Please design the bottom closure of a car wiper gearbox, which also carries one of the unit's two body mounts.

Datum: the housing's sealing face, z = 0, armature axis along y at x = 0. The cover sits at z = -2 on six pads with M4 threads: (-49.5, 34.7), (-27.7, -41), (6.6, -40), (116.5, -38.6), (156.5, 19), (88, 55.3). A gasket fills the 2 mm. The housing offers a locating hole at (-40.5, 39.5) and a slot at (125.5, -42), both 4.5 mm deep and tapering from 4.4 to 4.1 mm.

A crank's plastic foot slides on the inner floor, z = -22, 26 mm round (46.4, 0). A connector flange, y = 45.5 to 49.5, stands at x = 58 with its 31.6 mm foot at z = -24.5.

The housing's brush chamber hangs below the datum from y = 46.3 on, up to 32 mm in radius about the armature axis. In front of it, from y = 41.3, is a saddle of 19 mm radius about the same axis, its flanks 20 degrees off vertical. The same 2 mm of gasket runs round the saddle and round the connector flange, whose sides lean out 8 degrees.

The mount is a rubber cap with a slot 17.6 x 3.6 x 16 mm, mouth at (-108.6, -8.3, -21), pointing 205 degrees. It takes up to 145 N sideways.

Splash and salt; the box must breathe. 200,000 a year.

A closed pan with a long arm on it suits die casting in aluminium A380: one piece, no machining, two mould halves whose parting steps down to the arm.

The floor is 2.5 mm thick and flat where the foot slides. The flange is 3 mm, with 4.6 mm clearance holes. Two cast pegs, 4 mm at the tip, locate it; hole and slot together accept the spread of two castings. A groove with 0.1 mm play each side takes the connector's foot, and the pan drops locally to leave metal under it.

The arm is 10 mm deep with a 4 mm web. At x = -84 it is 24 mm wide, and the web alone sees 145 x 34 / (4 x 24² / 6) = 13 MPa. So ribs, 2.2 mm at the crest, stiffen it instead of solid metal. The wall at its root is 4 to 5 mm. It ends in an 18 x 4 mm tongue, slightly oversize for the rubber's grip.

A 3 mm hole at (112, 28) takes a stick-on vent membrane.

CAD program (FreeCAD, mm):

```python
"""Cover."""

import math
import FreeCAD as App
import Part
from FreeCAD import Vector

WALL = 2.5
DRAFT = 1.5
FLANGE_Y = 59
CUP_Y = 46.3
SADDLE_R, SADDLE_Y, SADDLE_ANGLE = 19, 41.3, 20  # the housing's saddle under the armature; the cover seals round it
RIM = [(-33.5, -49, 9), (131.5, -49, 6), (131.5, -27, 4), (165, 22.5, 12), (156, 59.5, 16), (90, 63.5, 60), (50, 49, 10), (33, 49, 5), (33, FLANGE_Y - 1, 0),
       (-33, FLANGE_Y - 1, 0), (-33, 52.5, 4), (-59, 35, 6), (-45, 22.5, 14)]
SEAL_X = -29.5  # the cover's edge above the long arm
SCREW_BOSSES = [(-49.5, 34.7, 23), (-27.7, -41, 14), (116.5, -38.6, 14), (156.5, 19, 14), (88, 55.3, 12.5)]  # x, y, top
BLIND_AT = (6.6, -40)
BLIND_DEPTH = 8.5
COVER_SCREWS = [*SCREW_BOSSES[:-1], (*SCREW_BOSSES[-1][:2], BLIND_DEPTH), (*BLIND_AT, BLIND_DEPTH)]  # x, y, depth
PEGS, PEG_D, PEG_TOP = [(-40.5, 39.5), (125.5, -42)], 4, 3.5  # they locate the cover
GAP = 2
COVER_FOOT, COVER_FLANGE, SCREW_HOLE = -24.5, 3, 4.6
PAN = [(SEAL_X, -26.5, 6), (-14, -26.5, 4), (-10, -35.5, 7), (12, -35.5, 8), (25, -47, 14), (86, -47, 25), (110, -20, 12), (135, -16, 10), (147.5, 39, 14), (137, 54, 12), (104, 54, 20), (82, 48.5, 20), (SEAL_X, 48.5, 6)]
THICK_WALL = [(-40, -40), (-25.3, -40), (-25.3, 41.9, 3), (31, 41.9, 3), (37.5, 48.2), (37.5, 60), (-40, 60)]  # along the arm's root and the saddle
RELIEF = [(-70, 45.8), (30.6, 45.8), (33.8, 49), (33.8, 70), (-70, 70)]  # clears the brush chamber
NOTCH_Y, ROOT_Y, VENT_AT = (-31, 26.5), (-20, 26.4), (112, 28)
LONG_ARM = [(-26, 24, 0), (-54, 26, 70), (-84, 14, 110), (-111.2, 0.5, 0), (-103.6, -15.9, 0), (-87, -9.8, 32), (-56, -15.3, 150), (-26, -18, 0)]
LONG_ARM_Z, LONG_ARM_HALF, WEB_HALF, LATTICE_W = -21, 5, 2, 2.2
ARM_HOLES, ARM_HOLE_D, ARM_PEG, ARM_PEG_D, ARM_PEG_TOP = [(-45.8, 5.3), (-83.1, 1.2)], 6, (-66.9, 2), 6.5, -11.5
LATTICE = [[(-25, 5.3), ARM_HOLES[0], ARM_PEG, ARM_HOLES[1], (-105, -6.8)], [(-25, 23), ARM_HOLES[0], (-25, -10)], [(-65, 19), (-65, 16), ARM_HOLES[0], (-64.5, -8.2), (-65, -12.5)],
           [(-65, 16), ARM_HOLES[1], (-64.5, -8.2)], [(-99, 5), (-96.9, 1.1), (-86, 2.8)], [ARM_HOLES[1], (-95.3, -7.3), (-95, -12)]]
CAP = App.Placement(Vector(-108.6, -8.3, 0), App.Rotation(Vector(0, 0, 1), 205))
TONGUE_L = 16
TONGUE_W = 18
PLUG_X, PLUG_Y, PLUG_Z = 58, 45.5, -16.5
PLUG_L = 17
WEDGE_T, WEDGE_HALF, WEDGE_FOOT, WEDGE_TOP, WEDGE_ANGLE, GROOVE_PLAY = 4, 15.8, -8, -GAP - PLUG_Z, 8, 0.1  # the connector's flange, which the gasket frames
PLUG = Vector(PLUG_X, PLUG_Y, PLUG_Z)


def turns(corners):
    """Each corner's point and radius, and the directions into and out of it."""
    points = [Vector(c[0], c[1], 0) for c in corners]
    for i, point in enumerate(points):
        before = (point - points[i - 1]).normalize()
        after = (points[(i + 1) % len(points)] - point).normalize()
        yield point, sum(corners[i][2:]), before, after


def inset(corners, by):
    """Anticlockwise corners moved inwards; sharp ones stay sharp."""
    moved = []
    for point, r, u, v in turns(corners):
        p = point + Vector(-u.y - v.y, u.x + v.x, 0) * (by / (1 + u.dot(v)))
        if r:
            convex = u.x * v.y - u.y * v.x > 0
            r = r - by if convex else r + by
        moved.append((p.x, p.y, r))
    return moved


def outline(corners, z=0):
    """The wire through the corners, each rounded by its radius."""
    bends = []
    for point, r, u, v in turns(corners):
        point = point + Vector(0, 0, z)
        if r:
            reach = r * u.cross(v).Length / (1 + u.dot(v))
            depth = r * (1 / math.sqrt((1 + u.dot(v)) / 2) - 1)
            bends.append((point - u * reach, point + (v - u).normalize() * depth, point + v * reach))
        else:
            bends.append((point,))
    edges = []
    for i, bend in enumerate(bends):
        edges.append(Part.LineSegment(bends[i - 1][-1], bend[0]).toShape())
        if len(bend) == 3:
            edges.append(Part.Arc(*bend).toShape())
    return Part.Wire(edges)


def rectangle(x0, x1, y0, y1, r=0):
    return [(x0, y0, r), (x1, y0, r), (x1, y1, r), (x0, y1, r)]


def rounded(body, z, edge):
    """The body with its edges at height z rounded."""
    if not edge:
        return body
    return body.makeFillet(edge, [e for e in body.Edges if all(abs(v.Z - z) < 1e-6 for v in e.Vertexes)])


def drafted(corners, z0, z1, taper=DRAFT, edge=0):
    """The outline drawn from z0 to z1, narrowing by taper, with its far edge rounded."""
    if taper:
        far = inset(corners, abs(z1 - z0) * math.tan(math.radians(taper)))
        body = Part.makeLoft([outline(corners, z0), outline(far, z1)], True, True)
    else:
        body = Part.Face(outline(corners, z0)).extrude(Vector(0, 0, z1 - z0))
    return rounded(body, z1, edge)


def across(corners, y0, y1):
    """An outline in x and z, drawn from y0 to y1."""
    return drafted(corners, -y1, -y0, 0).rotated(Vector(0, 0, 0), Vector(1, 0, 0), 90)


def post(at, d, z0, z1, taper=DRAFT, edge=0):
    """A round boss or core from z0, d across at its end z1."""
    height, up = abs(z1 - z0), z1 > z0
    foot = d / 2 + height * math.tan(math.radians(taper))
    body = Part.makeCone(foot, d / 2, height, Vector(*at, z0), Vector(0, 0, 1 if up else -1))
    return rounded(body, z1, edge)


def saddle(out=0, top=1):
    """The section of the seal's way under the armature, set out by so much."""
    r, lean = SADDLE_R + out, math.radians(SADDLE_ANGLE)
    half = r / math.cos(lean) + top * math.tan(lean)
    return [(-half, top), (0, -r / math.sin(lean), r), (half, top)]


def cover_flange():
    """Edge of the cover, a little inside the housing's."""
    taper = 3
    rim = drafted(RIM, -GAP, -GAP - COVER_FLANGE, taper)
    # the notch widens downwards; its upper corner is all but sharp at the top
    notch = [(-70, NOTCH_Y[0], 0), (SEAL_X, NOTCH_Y[0], 3), (SEAL_X, NOTCH_Y[1], 0.01), (-70, NOTCH_Y[1], 0)]
    notch = inset(notch, -(COVER_FLANGE + 0.1) * math.tan(math.radians(taper)))
    return rim.common(rim.translated(Vector(2, 0.5, 0))).cut(drafted(notch, -GAP - COVER_FLANGE - 0.1, -GAP + 0.1, taper))


def arm_pockets():
    """The pockets between the long arm's ribs, for its upper half on z = 0."""
    half = TONGUE_W / 2 + 4
    end = drafted(rectangle(-5, 5, -half, half), -1, 0, 0)
    end.Placement = CAP
    room = drafted(inset(LONG_ARM, WALL), -1, 0, 0).fuse(end).removeSplitter()
    for line in LATTICE:
        for a, b in zip(line, line[1:]):
            a, b = Vector(*a, -2), Vector(*b, -2)
            ahead = (b - a).normalize() * (LATTICE_W / 2)
            side = Vector(-ahead.y, ahead.x, 0)
            rib = Part.Wire([
                Part.LineSegment(a - side, b - side).toShape(),
                Part.Arc(b - side, b + ahead, b + side).toShape(),
                Part.LineSegment(b + side, a + side).toShape(),
                Part.Arc(a + side, a - ahead, a - side).toShape(),
            ])
            room = room.cut(Part.Face(rib).extrude(Vector(0, 0, 3)))
    for at in ARM_HOLES:
        room = room.cut(Part.makeCylinder(ARM_HOLE_D / 2 + 2.1, 3, Vector(*at, -2)))
    room = room.cut(Part.makeBox(20, 80, 3, Vector(SEAL_X - 1.5, -40, -2))).removeSplitter()

    pockets = []
    for face in room.Faces:
        if abs(face.CenterOfMass.z) > 1e-6:
            continue
        for core in face.OuterWire.makeOffset2D(-0.7).Wires:
            sections = []
            for z in (LONG_ARM_HALF + 0.05, WEB_HALF):
                narrowing = (LONG_ARM_HALF + 0.1 - z) * math.tan(math.radians(5))
                sections.append(core.makeOffset2D(0.7 - narrowing).Wires[0].translated(Vector(0, 0, z)))
            pockets.append(Part.makeLoft(sections, True, True))
    return pockets


def long_arm():
    """The upper half of the long arm, on z = 0."""
    arm = drafted(LONG_ARM, 0, LONG_ARM_HALF, 3, 0.8)
    for pocket in arm_pockets():
        arm = arm.cut(pocket)
    tongue = drafted([(-5, -TONGUE_W / 2, 0), (TONGUE_L, -TONGUE_W / 2, 4), (TONGUE_L, TONGUE_W / 2, 4), (-5, TONGUE_W / 2, 0)], 0, WEB_HALF, 3)
    tongue.Placement = CAP
    arm = arm.fuse(tongue)
    for at in ARM_HOLES:
        arm = arm.cut(post(at, ARM_HOLE_D - 0.3, LONG_ARM_HALF + 1, 0, 3))
    return arm.removeSplitter()


def wedge(out=0, top=WEDGE_TOP):
    """The connector's flange, set out by so much."""
    lean = math.radians(WEDGE_ANGLE)
    foot, head = (WEDGE_HALF + out / math.cos(lean) + (z - WEDGE_FOOT) * math.tan(lean) for z in (WEDGE_FOOT - out, top))
    return [(-head, top), (-foot, WEDGE_FOOT - out, 2 + out), (foot, WEDGE_FOOT - out, 2 + out), (head, top)]


def arm_root(far):
    """The wall that carries the long arm, from x = far."""
    sections = []
    for z, lean in ((-GAP, 0), (LONG_ARM_Z, 0.75)):
        section = rectangle(*sorted((SEAL_X - lean, far)), ROOT_Y[0] + lean, ROOT_Y[1] - lean)
        sections.append(outline(section, z))
    return Part.makeLoft(sections, True)


def cover_outside():
    arm = long_arm()
    relief = [(x, y, 0.75) for x, y, _ in inset(RELIEF, -0.75)]
    return (
        cover_flange()
        .fuse(drafted(PAN, -GAP - 1, COVER_FOOT, 3, 3.5))
        .fuse(drafted(rectangle(-25, 25, -3, WEDGE_T + 3, 1.5), WEDGE_TOP, WEDGE_FOOT - GAP - WALL).translated(PLUG))
        .cut(drafted(relief, COVER_FOOT - 5, -GAP + 0.5))
        .fuse(arm_root(SEAL_X + 3.5))
        .fuse(arm.translated(Vector(0, 0, LONG_ARM_Z)))
        .fuse(arm.mirror(Vector(0, 0, 0), Vector(0, 0, 1)).translated(Vector(0, 0, LONG_ARM_Z)))
        .fuse(post(ARM_PEG, ARM_PEG_D, LONG_ARM_Z, ARM_PEG_TOP, 2, 0.8))
        .removeSplitter()
    )


def cover_room():
    floor = COVER_FOOT + WALL
    groove = (  # takes the connector's foot, behind a sill with a lead-in
        drafted(rectangle(-30, 30, -GROOVE_PLAY - 0.35, WEDGE_T + GROOVE_PLAY + 0.35), WEDGE_TOP + 1, WEDGE_FOOT - GAP - 1, 0.9)
        .fuse(drafted(rectangle(-30, 30, -0.8, WEDGE_T + 0.8), floor - PLUG_Z + 0.6, floor - PLUG_Z - 1.2, 25))
        .fuse(drafted(rectangle(-30, 30, -3, PLUG_L + 3), WEDGE_TOP + 1, floor - PLUG_Z + 0.6))
        .common(across(wedge(GAP, WEDGE_TOP + 1), -4, PLUG_L + 4))
    )
    return (
        drafted(inset(PAN, WALL - 0.1), 0, floor, 3, 1.2)
        .cut(drafted(inset(THICK_WALL, -0.55), floor - 1, 1))
        .fuse(across(saddle(GAP), SADDLE_Y - 2, CUP_Y + 2))
        .fuse(groove.translated(PLUG))
        .fuse(post(VENT_AT, 3, floor + 1, COVER_FOOT, 3))
        .removeSplitter()
    )


def cover_holes():
    return [post((x, y), SCREW_HOLE, 0, -GAP - COVER_FLANGE - 0.1, 2) for x, y, _ in COVER_SCREWS]


def cover_pegs():
    return [post(at, PEG_D, -GAP, PEG_TOP, 2, 0.6) for at in PEGS]


cover = cover_outside().cut(cover_room())
for peg in cover_pegs():
    cover = cover.fuse(peg)
for hole in cover_holes():
    cover = cover.cut(hole)

result = cover.removeSplitter()
Part.show(result)
```
